The top beam of a stacker's moving mast is pushed up by two rams near its ends and pulled down by two chain sheaves further in. Between the sheaves the beam is only 60 mm wide and 25 mm thick, and needs stiffening.

Datum: the beam's underside and the truck's middle.

- Rams push at ±362 mm, with up to 20.1 kN each at relief pressure. The sheaves pull at ±181 mm.
- Each sheave hangs between two steel lugs, 12 mm thick, with outer faces at 149 and 213 mm. They reach 47 mm below the beam, and their straight rear edges need backing.
- 20 mm behind those edges the beam's outline ends at ±334 mm.
- With the mast down, switches stand 85 mm below the beam.
- Beam and lugs are weldable steel.
- 150 a year.

Rams and sheaves bend the beam by 20.1 kN × 181 mm = 3.6 kN m all the way between the sheaves. Alone, the 60 × 25 mm strip would see 580 MPa there and yield.

An upright rib under it puts steel where bending needs depth. It is laser-cut from 20 mm S355 plate and welded under the beam. At 70 mm deep, rib and strip together come down to about 95 MPa, and 15 mm remains above the switches.

The full depth runs out to 217 mm, just past the outer lugs, so all four lugs can be welded to its face over their whole height. Beyond them the bending falls off towards the rams. The lower edge therefore rises, from a 40 mm radius, to 12 mm at the ends. These stop at ±330 mm, just inside the beam's outline.

The part in build123d (millimetres):

```python
"""Top web. Drawn lying flat: x runs across the truck from its middle, y up from the beam's underside, z through the plate."""

from build123d import *

WEB_T = 20
WEB_H = 70
WEB_HALF = 330
WEB_END_H = 12
LUG_OUT = 213  # the outer lug's outer face


def outline(corners, plane=Plane.XY):
    """A face through corners (u, v), rounded where one is (u, v, radius)."""
    with BuildSketch(plane) as face:
        Polygon(*[corner[:2] for corner in corners], align=None)
        for u, v, radius in (corner for corner in corners if len(corner) > 2):
            fillet(face.vertices().sort_by_distance((u, v, 0))[0], radius)
    return face.sketch


def mirrored(corners, axis=1):
    """Half an outline and its mirror image, in which that coordinate changes sign."""
    return [*corners, *[tuple(-c if k == axis else c for k, c in enumerate(corner)) for corner in reversed(corners) if corner[axis]]]


def slab(corners, z0, z1, mode=Mode.ADD, plane=Plane.XY):
    """An outline extruded between two heights."""
    extrude(outline(corners, plane.offset(z0)), amount=z1 - z0, dir=plane.z_dir, mode=mode)


with BuildPart() as web:
    slab(mirrored([(-WEB_HALF, 0), (-WEB_HALF, -WEB_END_H), (-LUG_OUT - 15, -WEB_H, 40)], 0), 0, WEB_T)

result = web.part
```
